- Inside a gripper, this part seats a compression spring, keeps it straight, and ends the opening stroke.
- Datum: the bottom of a recess, 17.5 mm across and 1 mm deep, in the floor of an aluminium chamber.
- Spring: 17 mm outside, 13 mm inside, its lower end 1 mm above the datum.
- A rod of 9.96 mm slides through the middle. Its lower plain bush, 12 mm outside and 6 mm long, stands on a shoulder 6 mm below the datum, so its end is nominally flush with the datum.
- A 3 mm vent comes up at the recess's edge, 8.4 mm from the middle, and must stay open.
- A flat collar on the rod must be stopped 23.7 mm above the datum. It may land up to 150 times a minute and then press with 300 N.
- Needed: 1,000 a year. Greased, dry surroundings.

One turned piece does all three jobs. A flange 17.3 mm across and 1 mm thick drops into the recess and carries the spring. Above it a tube of 12.6 mm stands inside the coils with 0.2 mm all round, enough to guide them without binding. The 10.5 mm bore stays clear of the rod, which has its own bushes.

The tube's wall is only 1.05 mm. With the outer edge chamfered, the end ring is 12 mm outside and 10.5 mm inside, or 26.5 mm², so 300 N gives about 11 MPa. The collar lands there all day, so I choose stainless 303 over aluminium.

The length of 23.7 mm sets where the jaws stop, so the top face is held to 0.05 mm.

A flat underside would lie across the end of the rod's bush. Wrapped bushes are only held to ±0.25 mm in length, so a long one would lift the sleeve by up to 0.25 mm, five times what the top face is allowed, and stop the collar too early. The underside therefore has a relief 13 mm across and 0.4 mm deep, and the sleeve sits on the ring outside it. That leaves 0.6 mm of flange at the tube's foot, where 300 N gives about 13 MPa in shear and at most some 90 MPa in bending, which stainless 303 bears.

CAD program (build123d, mm):

```python
"""Stop sleeve. Seats and guides the spring, and stops the collar when the jaws are open."""

from build123d import *

LEAD_IN = 0.3
RAIL_Z = 19.5
RAIL_H = 13
BODY_H = 60
BORE_DEPTH = 33
SLEEVE_SEAT_D = 17.5  # centres the stop sleeve, and leaves the vent open beside it
PIVOT_X = 7.8
SPRING_FITTED = 26
SPRING_GUIDE_D = 12.6
SLEEVE_BORE, SLEEVE_FLANGE_D, SLEEVE_FLANGE = 10.5, SLEEVE_SEAT_D - 0.2, 1
SLEEVE_RELIEF_D, SLEEVE_RELIEF_DEPTH = 13, 0.4  # clears the end of the rod's bush, which can stand 0.25 proud
JAW_STROKE = 5.5
LEVER_ARM = 13  # the jaws' stroke is to the rod's as this is to PIVOT_X
BODY_Z = RAIL_Z + RAIL_H
COVER_Z = BODY_Z + BODY_H
FLOOR_Z = COVER_Z - BORE_DEPTH
ROD_STROKE = JAW_STROKE * PIVOT_X / LEVER_ARM
SPRING_Z = FLOOR_Z + SLEEVE_FLANGE
COLLAR_Z = SPRING_Z + SPRING_FITTED
SLEEVE_H = COLLAR_Z - ROD_STROKE - FLOOR_Z
ON_FLOOR = (Align.CENTER, Align.CENTER, Align.MIN)

with BuildPart() as sleeve:
    Cylinder(SLEEVE_FLANGE_D / 2, SLEEVE_FLANGE, align=ON_FLOOR)
    Cylinder(SPRING_GUIDE_D / 2, SLEEVE_H, align=ON_FLOOR)
    rims = sleeve.edges().group_by(Axis.Z)
    chamfer(rims[0] + rims[-1], LEAD_IN)
    Hole(SLEEVE_BORE / 2)
    Cylinder(SLEEVE_RELIEF_D / 2, SLEEVE_RELIEF_DEPTH, align=ON_FLOOR, mode=Mode.SUBTRACT)

result = sleeve.part
```
